- Closes the top of a rubber-banded roller and holds its upper bearing.
- Datum: the drum's top face, z up.
- Below: the rubber band ends at z 0. It is 39 inside and 45 outside, and must not creep upward. The string must touch rubber only.
- The drum has a central cone, 18 across at the face, 14 at the top and 2 high, to centre on.
- Three M3 screws on a 13.5 radius rise through the drum to z 6.6 and pull this part down.
- Bearing: 625, 16 outside and 5 wide, its upper side at z 9. A fixed collar 14 across starts at z 11.
- Load: up to 25 N sideways on the bearing.
- One per robot, ten robots a year.

One part can keep the band in, hold the bearing and take the screws. It is a PETG disc 44 mm across and 10 mm high. That covers most of the band's end but stays 0.5 mm inside its surface all round, so the string runs on rubber.

A conical recess underneath sits over the drum's cone and centres the cap before the screws are tight. Three M3 inserts go in from below, in holes 7.5 mm deep. The screws pull them against the clamped joint, and the top stays closed.

The bearing's seat is open at the top and 6 mm deep, which leaves the bearing 1 mm below the face. The cap in turn clears the fixed collar by 1 mm. The part is printed flat, and the seat is bored afterwards to a press fit. At 25 N the seat carries 25 / (16 × 5) = 0.3 MPa.

The part in CadQuery (millimetres):

```python
"""Roller cap, z up. The drum's top face, z 0 in the brief, lies at z 57 here."""

import cadquery as cq

LEAD = 0.5  # lead-in chamfer
TIGHT = 0.08
INSERT = {3: (4, 5), 4: (5, 6)}  # heat-set inserts: their hole, into whose wall the knurl melts, and their length
B625 = (5, 8.5, 16, 5)
CAP_Z0 = 57
CAP_Z1 = 67
DRUM_D = 44
DRUM_BORE = 12
BEARING_SUNK = 1
DRUM_SCREWS = (13.5, 0, 360, 3)  # radius, start angle, angle, count

seat_r = (B625[2] - TIGHT) / 2
seat_z = CAP_Z1 - BEARING_SUNK - B625[3]
insert_d, insert_length = INSERT[3]

# Half a section (radius, z), revolved about z
cap = (
    cq.Workplane("XZ")
    .moveTo(DRUM_BORE / 2 + 3.1, CAP_Z0)
    .lineTo(DRUM_D / 2, CAP_Z0)
    .lineTo(DRUM_D / 2, CAP_Z1 - 1.5)
    .tangentArcPoint((DRUM_D / 2 - 1.5, CAP_Z1), relative=False)
    .lineTo(seat_r + LEAD, CAP_Z1)
    .lineTo(seat_r, CAP_Z1 - LEAD)
    .lineTo(seat_r, seat_z)
    .lineTo(DRUM_BORE / 2, seat_z)
    .lineTo(DRUM_BORE / 2, CAP_Z0 + 3.1)
    .close()
    .revolve(360, (0, 0, 0), (0, 1, 0))
)

# Insert holes, from below
insert_holes = (
    cq.Workplane("XY", origin=(0, 0, CAP_Z0))
    .polarArray(*DRUM_SCREWS)
    .circle(insert_d / 2)
    .extrude(insert_length + 2.5)
)
cap = cap.cut(insert_holes)
cap = cap.faces("<Z").edges(cq.selectors.RadiusNthSelector(0)).chamfer(0.3)

result = cap
```
